Design the key for a six-pin cylinder, for the code below. Datum: the plug's front face and axis.
- Keyway: 2.76 mm wide, from 2.2 mm below the axis to 6.5 above. Rounded 90° ribs stand in from its walls: seen from the front, on the left 1.1 mm at height 4.2 and 0.9 mm at -0.1; on the right 1.0 mm at 1.6. Lower down each wall steps in 0.7 mm, below -0.45 on the left and -0.85 on the right.
- Pins: 5, 9, 13, 17, 21 and 25 mm deep. With the key home their tips must stand at -0.89, 0.61, -0.39, -1.89, -1.39 and 0.11 mm.
- At rest all tips are at 1.72 mm, with 118° cones 2.9 mm wide. The key has to push them down as it enters.
- At the end of its way it pushes a 3.7 mm plunger on the axis from 28.3 to 30.4 mm deep.
- Torque: 1.5 N m in use, 2.5 to survive.
- Three with each lock: 300,000 a year.

The keyway leaves a thin, deeply grooved blade, so strength comes from the material: hard-rolled nickel silver, 2.66 mm thick. The key is blanked from strip, grooved from both sides, then cut to its code.

The blade is 30.4 mm long, which pushes the plunger its full 2.1 mm, and a shoulder stops it on the plug's face. It is 8.3 mm high, with 0.05 mm of play to the keyway's walls.

Cuts have a 0.7 mm flat and 32° flanks. The largest step between neighbours here is 1.5 mm, which takes 2.4 mm of the 3.3 mm between two flats.

The nose starts 1.2 mm above the axis. The resting pins' cones reach down to 0.93 mm, so it meets them on the slope and pushes them down.

A 24 mm bow gives the fingers their lever, and has a 5 mm hole for a ring.

I estimate that the groove roots start to yield near 1.8 N m, so 2.5 N m has to be proved by test.

The model, in CadQuery:

```python
"""Key. Flat as it is stamped: x runs inward from the plug's front face, y up from the plug's axis.
Its face at +z is the right one, seen from the front with the key in the lock."""

from math import radians, sqrt, tan
import cadquery as cq

HALF = 35
BORE_D = 13
PLUG_D = BORE_D - 0.05
FACE_PROUD = 0.8
FACE_X = -HALF - FACE_PROUD
CODE = (3, 6, 4, 1, 2, 5)
FIRST_PIN = 5
PIN_PITCH = 4
SHORTEST_PIN = 4.6
PIN_STEP = 0.5
SHEAR_Z = -(PLUG_D + BORE_D) / 4
PIN_XS = [FACE_X + FIRST_PIN + k * PIN_PITCH for k in range(len(CODE))]
KEY_T = 2.66
KEY_BACK_Z = 6.3
KEY_EDGE_Z = -2
KEY_GROOVES, ROOT_R = [(1, 4.2, 1.1), (1, -0.1, 0.9), (-1, 1.6, 1)], 0.8  # wards with straight flanks
KEY_REBATES, REBATE_DEPTH = [(1, -0.4), (-1, -0.8)], 0.7
REBATE_W, GROOVE_END, RUN_OUT = 3.175, -0.2, 3
BLADE_L, NOSE_Z, NOSE_H = 30.4, 1.2, 1.1  # the nose meets the resting pins on their cones
CUT_FLAT, CUT_FLANK = 0.7, 32
SHOULDER_Z, BOW_D, BOW_X, BOW_HOLE_D, BOW_HOLE_X = -5, 24, -16, 5, -21
BOW_Z = (KEY_BACK_Z + SHOULDER_Z) / 2
KEY_CORNER_R, BOW_FILLET = 0.5, 2


def pin_length(depth):
    return SHORTEST_PIN + (depth - 1) * PIN_STEP


def key_groove(depth):
    """A groove's section, its middle on the blade's face."""
    r = depth + ROOT_R * (sqrt(2) - 1)
    return (
        cq.Sketch()
        .polygon([(r, 0), (0, r), (-r, 0), (0, -r), (r, 0)])
        .vertices("<Y or >Y")
        .fillet(ROOT_R)
    )


def bitting():
    """The key's cut edge from the shoulder to the nose, as (x, z)."""
    slope = tan(radians(CUT_FLANK))
    roots = [(x - FACE_X, SHEAR_Z + pin_length(depth)) for x, depth in zip(PIN_XS, CODE)]
    x, z = roots[0]
    points = [(x - CUT_FLAT / 2 - (z - KEY_EDGE_Z) / slope, KEY_EDGE_Z)]
    for (x, z), (next_x, next_z) in zip(roots, [*roots[1:], (BLADE_L + CUT_FLAT / 2, NOSE_Z)]):
        run = (next_x - x - CUT_FLAT + (z - next_z) / slope) / 2
        points += [(x - CUT_FLAT / 2, z), (x + CUT_FLAT / 2, z), (x + CUT_FLAT / 2 + run, z - run * slope)]
    return [*points, (BLADE_L, NOSE_Z)]


def key_blank():
    """The uncut key, its shoulder at x = 0."""
    top = NOSE_Z + NOSE_H
    bow = cq.Workplane("XY").center(BOW_X, BOW_Z).circle(BOW_D / 2).extrude(KEY_T / 2, both=True)
    return (
        cq.Workplane("XY")
        .polyline([
            (BOW_X, SHOULDER_Z), (0, SHOULDER_Z), (0, KEY_EDGE_Z), (BLADE_L, KEY_EDGE_Z), (BLADE_L, top),
            (BLADE_L - KEY_BACK_Z + top, KEY_BACK_Z), (BOW_X, KEY_BACK_Z),
        ])
        .close()
        .extrude(KEY_T / 2, both=True)
        .union(bow)
        .edges("|Z")
        .filter(lambda e: BOW_X < e.Center().x < -1)
        .fillet(BOW_FILLET)
        .edges("|Z")
        .filter(lambda e: e.Center().x > -1 and abs(e.Center().y) > top + KEY_CORNER_R)
        .fillet(KEY_CORNER_R)
    )


bow_hole = cq.Workplane("XY").center(BOW_HOLE_X, BOW_Z).circle(BOW_HOLE_D / 2).extrude(KEY_T, both=True)
cuts = (
    cq.Workplane("XY")
    .polyline([*bitting(), (BLADE_L, SHOULDER_Z), (bitting()[0][0], SHOULDER_Z)])
    .close()
    .extrude(KEY_T, both=True)
)
key = key_blank().cut(bow_hole).cut(cuts)

for side, z, depth in KEY_GROOVES:
    vee = (
        cq.Workplane("YZ", origin=(GROOVE_END, z, -side * KEY_T / 2))
        .placeSketch(key_groove(depth))
        .extrude(BLADE_L - GROOVE_END)
    )
    run_out = cq.Solid.extrudeLinear(
        vee.faces("<X").val(), cq.Vector(-RUN_OUT, 0, -side * depth).normalized() * (2 * RUN_OUT)
    )
    key = key.cut(vee).cut(cq.Workplane(obj=run_out))

for side, z in KEY_REBATES:
    rebate = (
        cq.Workplane("XY", origin=((BLADE_L + GROOVE_END) / 2, z - REBATE_W / 2, -side * KEY_T / 2))
        .slot2D(BLADE_L - GROOVE_END + REBATE_W, REBATE_W)
        .extrude(side * REBATE_DEPTH)
    )
    key = key.cut(rebate)

result = key
```
